In a powered joint, the angle of the output link has to reach a magnetic encoder at the far end of the motor. The way there leads through the hollow rotor shaft.

All distances run from the link's inner face. The link is 10 mm thick at the axis and has a 5 mm reamed hole, with a 0.5 mm chamfer at 45° on the motor's side. The rotor's bore is 7 mm, from 39 to 94 mm. A sealing ring for a 6 mm shaft sits in the rotor from 94 to 96 mm and keeps grease from the electronics. A magnet of 4 × 3 mm, magnetised across its diameter, must face the encoder with its end at 102.5 mm.

The link turns slowly while the rotor spins round the part at up to 3,000 rpm. There is no load beyond seal friction, but any slip falsifies the angle. We need 480 a year.

Slip is the fault to avoid, so the rod is pressed into the link. Its pin is 5.03 mm in the 5 mm hole and ends 1 mm short of the link's inner face. That end sets the magnet's distance without any adjustment: the link is pressed with its inner face on an anvil, whose steel stud, 4.8 mm wide and 1 mm high, stands in the hole and stops the pin. The rod is 101.5 mm long, which brings its other end to 102.5 mm. A shoulder at 10 mm couldn't set the distance reliably: the chamfer of the link's hole is 6 mm wide at the face, just as wide as the rod, so no flat would be left to stop on and the rod could sink into the chamfer. The shoulder therefore stands at 10.5 mm, 0.5 mm clear of the link, and never touches before the pin's end does.

From there the rod stays 6 mm thick to its end. That suits the sealing ring and leaves 0.5 mm all round in the rotor's bore. The seal's lip rubs at only 0.94 m/s at full speed.

Drawn bar of stainless 303 already has the right diameter, so just the two ends are turned. It doesn't rust under the lip, and being austenitic it draws off little of the magnet's field. The magnet is bonded into a pocket 4.1 mm wide and 3 mm deep, flush with the end at 102.5 mm.

The model, in CadQuery, has only the rod:

```python
"""Encoder rod."""

import cadquery as cq

LINK_PILOT = 10
ROD_SENSOR_D, ROD_SENSOR_PIN, MAGNET_Z, MAGNET = 6, 5, 102.5, (4, 3)  # the magnet is magnetised across its diameter


def encoder_rod_profile():
    pin, r, cup = (ROD_SENSOR_PIN + 0.03) / 2, ROD_SENSOR_D / 2, (MAGNET[0] + 0.1) / 2
    shoulder = LINK_PILOT + 0.5  # clear of the link: the pin's end stops on a stud in the press
    return [(0, 1), (pin - 0.4, 1), (pin, 2), (pin, shoulder), (r, shoulder), (r, MAGNET_Z - 1), (r - 0.4, MAGNET_Z), (cup, MAGNET_Z), (cup, MAGNET_Z - MAGNET[1]), (0, MAGNET_Z - MAGNET[1])]


def make_encoder_rod():
    return cq.Workplane("XZ").polyline(encoder_rod_profile()).close().revolve(360, (0, 0), (0, 1))


result = make_encoder_rod()
```
